A fabric lampshade needs a stiff ring in its upper rim, hidden inside a film cone that is 0.3 mm thick, 144 mm across outside at the rim and widens downwards by 15.2 degrees a side. Three steel spokes, 4 mm thick and 120 degrees apart, come from the lampholder, reach 72 mm from the axis and carry the ring from below, where they are joined to it permanently. Hands will press on the rim with up to 10 N between two spokes; a cloth tape is later wrapped round ring and rim, and light-coloured cloth lies over both, for 12,000 shades a year.

Round wire is the natural section: the tape wraps smoothly over it and it has no edge to cut the film. A mean radius of 70.7 mm lets the wire touch the cone's inside with its top level with the rim.

The wire is 2.5 mm thick. Taken as a straight bar held at two spokes, 148 mm apart along the ring, 10 N at the middle gives 10 × 148 / 8 = 185 N mm, and over 1.53 mm³ that is about 120 MPa. The ring's curve adds roughly a fifth, but mild steel yields only at 235, so the rim springs back.

The ring is rolled from wire and closed with a butt weld, and mild steel also welds readily to the spokes. White powder goes on after that, so the frame neither rusts nor shows dark through the cloth.

The part in OpenSCAD (millimetres):

```openscad
// Top hoop.

$fn = 96;

SHADE_H = 167;
TOP_R = 72;
MOUTH_R = 117.5;
LINER_T = 0.3;
WIRE_D = 2.5;
FLARE = (MOUTH_R - TOP_R) / SHADE_H;
TOP_HOOP_R = TOP_R + FLARE * WIRE_D / 2 - (LINER_T + WIRE_D / 2) * norm([1, FLARE]);

module top_hoop() {
    rotate_extrude($fn = 360)
        translate([TOP_HOOP_R, 0])
            circle(d = WIRE_D);
}

top_hoop();
```
